This upper deck closes a racing quadcopter's cage over 101.6 mm propellers centred at (±55, ±65.5), covers their tips and carries a 50 g recorder; 2,000 a year, often replaced. From its centre, nose at −x, it screws to M2 posts 55 from each propeller axis at −45, 0, 45, 90 and 135 degrees from outward x towards outward y, at (0, ±65.5), (±27.5, ±14.5) and (±83, ±14.5), while an aerial wire rises at (−30, 8.5) and a 4.5 mm antenna stem at (81, 0) needs a 2.5 mm tie. A 1.5 mm camera plate rocks on its rear edge at x = −80.75, 30 below, and must lock at 0, 7.5 and 15 degrees back by a 4 mm tenon; its shoulders lie 30.06 up the plate, with a step 8.4 to 9.6 wide ending at 30.66, and the nose, with its four screws slackened by 2.8 mm, must spring up 2 mm to change the angle.

The nose has to spring, so the sheet is thin: 0.9 mm phenolic laminate. At 1.5 mm the same lift would take 4.6 times the force. It is drilled and routed in one set-up, with no blanking tool to pay for on a part that is often replaced.

Openings of 48 mm radius in rings of 59 mm leave an 11 mm rim, which covers the blade tips by 2.8 mm.

Three cross slots set the camera angle. Each is 0.2 mm wider than the leaning tenon needs. The first two are 11.5 mm long and let the step in, so the shoulders bear on the deck. The third is only 7.2 mm long, so the step bears there and makes up the height lost by leaning.

A 5 mm notch, open to the tail, takes the antenna stem, and two 5 mm holes ahead of it take the tie. One of the four long body slots passes the aerial.

CAD program (FreeCAD, mm):

```python
"""Top plate."""

import math
import FreeCAD as App
import Part
from FreeCAD import Vector

BOTTOM_T, TOP_T = 1.5, 0.9
STANDOFF_L = 30
MOTOR_X, MOTOR_Y = 55, 65.5
RING_R, OPENING_R = 59, 48
NOSE_R, WAIST_R = 30, 3  # blends between the rings: at nose and tail, and at the sides
POST_CIRCLE_R, POST_ANGLES = 55, (-45, 0, 45, 90, 135)
BODY_POST_X, BODY_POST_Y = (27.5, 83), 14.5
M2_CLEAR = 2.2
CORNER_R = 1  # in the corners of the gusset windows; the router bit must also enter the upright slot, 1.7 wide
TOP_STRIP_W = 35
VENT_X, VENT_Y, VENT_L, VENT_W, VENT_R = 44.5, 7, 41, 6.5, 2
TAIL_HOLE_X, TAIL_HOLE_Y, TAIL_HOLE_D = 74.5, 8.5, 5
ANTENNA_X, ANTENNA_NOTCH_W = 81, 5
QUARTERS = ((-1, -1), (-1, 1), (1, 1), (1, -1))
TAB_SLOT_X, TILT = -81.5, 7.5  # the upright slot, and the step from one slot to the next
PIVOT_X = TAB_SLOT_X + BOTTOM_T / 2  # the foot rocks on the rear edge of its slot
TAB_SLOT_LENGTHS, TAB_PLAY = (11.5, 11.5, 7.2), 0.2  # the last slot is too short for the step, which makes up the height lost by leaning
MOTORS = [(sx * MOTOR_X, sy * MOTOR_Y) for sx, sy in QUARTERS]
RING_POSTS = [(sx * (MOTOR_X + POST_CIRCLE_R * math.cos(math.radians(a))), sy * (MOTOR_Y + POST_CIRCLE_R * math.sin(math.radians(a))))
              for sx, sy in QUARTERS for a in POST_ANGLES]
POSTS = RING_POSTS + [(0, -MOTOR_Y), (0, MOTOR_Y)] + [(sx * x, sy * BODY_POST_Y) for sx, sy in QUARTERS for x in BODY_POST_X]
TILTS = [math.radians(k * TILT) for k in range(len(TAB_SLOT_LENGTHS))]


def extrude_edges(edges):
    """A closed profile in XY, made as thick as the plate."""
    return Part.Face(Part.Wire(edges)).extrude(Vector(0, 0, TOP_T))


def fillet_corners(solid, radius):
    """Round all the upright edges."""
    return solid.makeFillet(radius, [e for e in solid.Edges if e.BoundBox.ZLength > TOP_T / 2])


def hole(x, y, radius):
    return Part.makeCylinder(radius, TOP_T, Vector(x, y, 0))


def slot(centre_distance, width):
    """A round-ended slot along x, centred on the origin."""
    x, r = centre_distance / 2, width / 2
    return extrude_edges([
        Part.LineSegment(Vector(-x, -r, 0), Vector(x, -r, 0)).toShape(),
        Part.Arc(Vector(x, -r, 0), Vector(x + r, 0, 0), Vector(x, r, 0)).toShape(),
        Part.LineSegment(Vector(x, r, 0), Vector(-x, r, 0)).toShape(),
        Part.Arc(Vector(-x, r, 0), Vector(-x - r, 0, 0), Vector(-x, -r, 0)).toShape(),
    ])


def cage_outline():
    """Four rings, blended into each other: the plate's outer edge."""
    motor = Vector(MOTOR_X, MOTOR_Y, 0)
    nose = Vector(MOTOR_X + math.sqrt((RING_R + NOSE_R) ** 2 - MOTOR_Y ** 2), 0, 0)
    waist = Vector(0, MOTOR_Y + math.sqrt((RING_R + WAIST_R) ** 2 - MOTOR_X ** 2), 0)
    at_nose, at_waist = [motor + (centre - motor).normalize() * RING_R for centre in (nose, waist)]
    edges = []
    for sx, sy in QUARTERS:
        edges.append(Part.Arc(Vector(sx * at_nose.x, sy * at_nose.y, 0),
                              Vector(sx * MOTOR_X, sy * (MOTOR_Y + RING_R), 0),
                              Vector(sx * at_waist.x, sy * at_waist.y, 0)).toShape())
    for side in (1, -1):
        edges.append(Part.Arc(Vector(side * at_nose.x, at_nose.y, 0),
                              Vector(side * (nose.x - NOSE_R), 0, 0),
                              Vector(side * at_nose.x, -at_nose.y, 0)).toShape())
        edges.append(Part.Arc(Vector(at_waist.x, side * at_waist.y, 0),
                              Vector(0, side * (waist.y - WAIST_R), 0),
                              Vector(-at_waist.x, side * at_waist.y, 0)).toShape())
    return extrude_edges(Part.sortEdges(edges)[0])


def gusset_window(strip_width):
    """The three-cornered gap between two rings and the body strip, on the +y side."""
    low = math.asin((MOTOR_Y - strip_width / 2) / RING_R)
    high = math.acos(MOTOR_X / RING_R)
    left, middle, tip = [Vector(RING_R * math.cos(a) - MOTOR_X, MOTOR_Y - RING_R * math.sin(a), 0)
                         for a in (low, (low + high) / 2, high)]
    right = Vector(-left.x, left.y, 0)
    window = extrude_edges([
        Part.Arc(left, middle, tip).toShape(),
        Part.Arc(tip, Vector(-middle.x, middle.y, 0), right).toShape(),
        Part.LineSegment(right, left).toShape(),
    ])
    return fillet_corners(window, CORNER_R)


def tenon_slot(length, front, rear):
    """A cross slot for the camera plate; front and rear are the tenon's reach in it, from the pivot."""
    width = rear - front + TAB_PLAY
    cross = slot(length - width, width).rotated(Vector(0, 0, 0), Vector(0, 0, 1), 90)
    return cross.translated(Vector(PIVOT_X + (front + rear) / 2, 0, 0))


def tab_slots():
    """One for each camera angle, each as wide as the tenon needs at that lean."""
    return [tenon_slot(length, STANDOFF_L * math.tan(a) - BOTTOM_T / math.cos(a), (STANDOFF_L + TOP_T) * math.tan(a)) for length, a in zip(TAB_SLOT_LENGTHS, TILTS)]


outline, gusset, slots = cage_outline(), gusset_window(TOP_STRIP_W), tab_slots()
cutouts = [hole(x, y, OPENING_R) for x, y in MOTORS]
cutouts += [gusset, gusset.rotated(Vector(0, 0, 0), Vector(0, 0, 1), 180)]
vent = fillet_corners(Part.makeBox(VENT_L, VENT_W, TOP_T, Vector(-VENT_L / 2, -VENT_W / 2, 0)), VENT_R)
cutouts += [vent.translated(Vector(sx * VENT_X, sy * VENT_Y, 0)) for sx, sy in QUARTERS]
cutouts += slots
# the antenna is tied into this notch
cutouts.append(slot(2 * ANTENNA_NOTCH_W, ANTENNA_NOTCH_W).translated(Vector(ANTENNA_X + ANTENNA_NOTCH_W, 0, 0)))
cutouts += [hole(x, y, M2_CLEAR / 2) for x, y in POSTS]
cutouts += [hole(TAIL_HOLE_X, y, TAIL_HOLE_D / 2) for y in (TAIL_HOLE_Y, -TAIL_HOLE_Y)]

result = outline.cut(cutouts)
Part.show(result)
```
